Two of these screws hold the body of a small servo motor together, so 100,000 are needed a year. Measured from the seat under the head, each passes through 86 mm of aluminium with 3.4 mm holes, then enters an M3 thread in a cast aluminium flange from 86 to 91 mm; it must not come out of the flange's far face. The head lies in a pocket 2 mm deep, with 3 mm of room round the screw's axis, and a cover closes over it. Shaft loads try to open the joint with about 90 N a screw. The body may warm by 80 K after assembly.

Heat decides the steel. Aluminium outgrows steel by 11.5 × 10⁻⁶ per K, so 80 K adds up to 0.00092 × 205,000 = 190 MPa to the tightening stress. The 90 N from the shaft adds only 18 MPa on the thread's 5 mm². Hence 23MnB4, hardened to 30 HRC.

The screw is headed from wire and its thread rolled, which suits a long thin part at 100,000 a year. The shank stays at the wire's size, about 2.7 mm, and clears the 3.4 mm holes.

At 90 mm under the head, it engages 4 mm of the flange's thread and ends 1 mm short of the far face. The thread is 10 mm long.

The head is 5.3 mm across and 1.8 mm high, so it stays below the cover. A 2 mm hexagon socket 1.2 mm deep leaves 0.6 mm of head under it, so tightening torque must be controlled.

The part in CadQuery (millimetres):

```python
"""Tie screw."""

import math

import cadquery as cq

TIE_D, TIE_PITCH, TIE_L, TIE_THREAD_L, TIE_HEAD_D, TIE_HEAD_H, TIE_KEY, TIE_SOCKET_H = 3, 0.5, 90, 10, 5.3, 1.8, 2, 1.2  # M3, low head
LEAD_IN = 0.3


def half_section(points):
    """Radius and z of a round piece."""
    return cq.Workplane("XZ").polyline(points).close()


TIE_SHANK_D = round(TIE_D - 0.65 * TIE_PITCH, 2)  # the wire from which the thread is rolled


def tie_screw_head():
    r, head = TIE_SHANK_D / 2, TIE_HEAD_D / 2
    return [(r, -0.2), (r + 0.2, 0), (head, 0), (head, TIE_HEAD_H - LEAD_IN), (head - LEAD_IN, TIE_HEAD_H), (0, TIE_HEAD_H)]


r, end = TIE_D / 2, TIE_THREAD_L - TIE_L
tie = half_section(
    [(0, -TIE_L), (r - LEAD_IN, -TIE_L), (r, LEAD_IN - TIE_L), (r, end), (TIE_SHANK_D / 2, end), *tie_screw_head()]
).revolve(360, (0, 0, 0), (0, 1, 0))
socket = (
    cq.Workplane("XY", origin=(0, 0, TIE_HEAD_H))
    .polygon(6, TIE_KEY / math.cos(math.pi / 6))
    .extrude(-TIE_SOCKET_H)
)

result = tie.cut(socket)
```
